At the top of a drone's camera gimbal, one housing has to hold a round controller board, 43 mm across and 1.2 mm thick with parts on its top, and carry the yaw motor beneath it. The motor's base is the datum: 35 mm across, with four M2.5 threads on a 19 mm circle, its wires 13.5 mm off the axis and a 5 mm slip-ring shaft up its centre; the turning arm below ends in a 43 mm cup whose rim is 5.1 mm under the datum, and a lid closes the top with four 2.2 mm tapping screws on a 51.5 mm circle. Up to 0.45 kg hangs from the motor, 14 g in a hard landing, outdoors in rain and sun; we need 100 a year.

Board above and motor below share one 2 mm floor, which keeps the gimbal short. The M2.5 screws go down through it into the motor; a hard landing asks about 15 N of each on average.

One hundred a year suits printing. ASA stands sunlight, and the box is filled and painted. The body is an octagon 60 mm across and 8.2 mm high. Its slanted corners leave about 2.4 mm of wall outside the lid's screw holes and 2.9 mm inside them.

The board rests on a ledge 1.7 mm above the floor, clear of the motor screws' heads, in a 44 mm room. Below, a 35.2 mm recess 1.5 mm deep centres the motor; beyond it the bore opens to 39 mm so that the rotor runs free. A 43 mm skirt hangs 4.5 mm down and stops 0.6 mm short of the arm's cup, so little rain reaches the motor. A 10 mm hole passes the shaft and a 4 mm hole the motor's wires.

CAD program (CadQuery, mm):

```python
"""Gimbal box. Holds the gimbal's controller, and the yaw motor under its floor."""

import cadquery as cq

CLEAR = {2: 2.4, 2.2: 2.6, 2.5: 2.9, 2.9: 3.3, 3: 3.4}
PILOT = {2.2: 1.7, 2.9: 2.3}
PLAY = 0.2
EDGE = 0.3
PORT_D = 12
STATUS_X = 2.2
STATUS_D = 1.5
BOX = 60
BOX_CHAMFER = 19
BOX_Z = 81.8
BOX_H = 8.2
BOX_FLOOR = 2
BOX_ROOM = 44
BOX_LEDGE = 1.7
BOX_PCD = 51.5
YAW_D = 43
YAW_SEAM = 76.7
CUP_WALL = 2
DUCT = 4
GAP = 0.6
BIG_MOTOR = dict(d=35, base_pcd=19)
MOTOR_SEAT = 1.5
SIDES = (1, -1)


def cup(diameter, skirt, motor):
    """The wall around a motor, with a seat at its floor that centres it."""
    outer = diameter / 2
    inner = outer - CUP_WALL
    seat = (motor["d"] + PLAY) / 2
    return (
        cq.Workplane("XZ")
        .polyline([
            (seat, 0),
            (outer, 0),
            (outer, -skirt),
            (inner, -skirt),
            (inner, -MOTOR_SEAT),
            (seat + EDGE, -MOTOR_SEAT),
            (seat, -MOTOR_SEAT + EDGE),
        ])
        .close()
        .revolve(360, (0, 0), (0, 1))
    )


skirt = BOX_Z - YAW_SEAM - GAP
top = cq.Workplane("XY", origin=(0, 0, BOX_H))
floor = cq.Workplane("XY", origin=(0, 0, BOX_FLOOR))
front = cq.Workplane("XZ", origin=(0, -BOX / 2, BOX_H - 2))

result = (
    cq.Workplane("XY")
    .box(BOX, BOX, BOX_H, centered=(True, True, False))
    .edges("|Z").chamfer(BOX_CHAMFER)
    .edges("|Z").fillet(2)
    .union(cup(YAW_D, skirt, BIG_MOTOR))
    .copyWorkplane(front)
    .pushPoints([(s * STATUS_X, 0) for s in SIDES])
    .circle(STATUS_D / 2).cutBlind(-1)
    .copyWorkplane(top)
    .circle((BOX_ROOM - 6) / 2).cutBlind(BOX_FLOOR - BOX_H)
    .copyWorkplane(top)
    .circle(BOX_ROOM / 2).cutBlind(BOX_FLOOR + BOX_LEDGE - BOX_H)
    .copyWorkplane(floor)
    .circle((PORT_D - 2) / 2).cutBlind(-BOX_FLOOR)
    .copyWorkplane(floor)
    .center(BIG_MOTOR["d"] / 2 - 4, 0)
    .circle(DUCT / 2).cutBlind(-BOX_FLOOR)
    .copyWorkplane(floor)
    .polarArray(BIG_MOTOR["base_pcd"] / 2, 45, 360, 4)
    .circle(CLEAR[2.5] / 2).cutBlind(-BOX_FLOOR)
    .copyWorkplane(top)
    .polarArray(BOX_PCD / 2, 45, 360, 4)
    .circle(PILOT[2.2] / 2).cutBlind(-6.5)
)
```
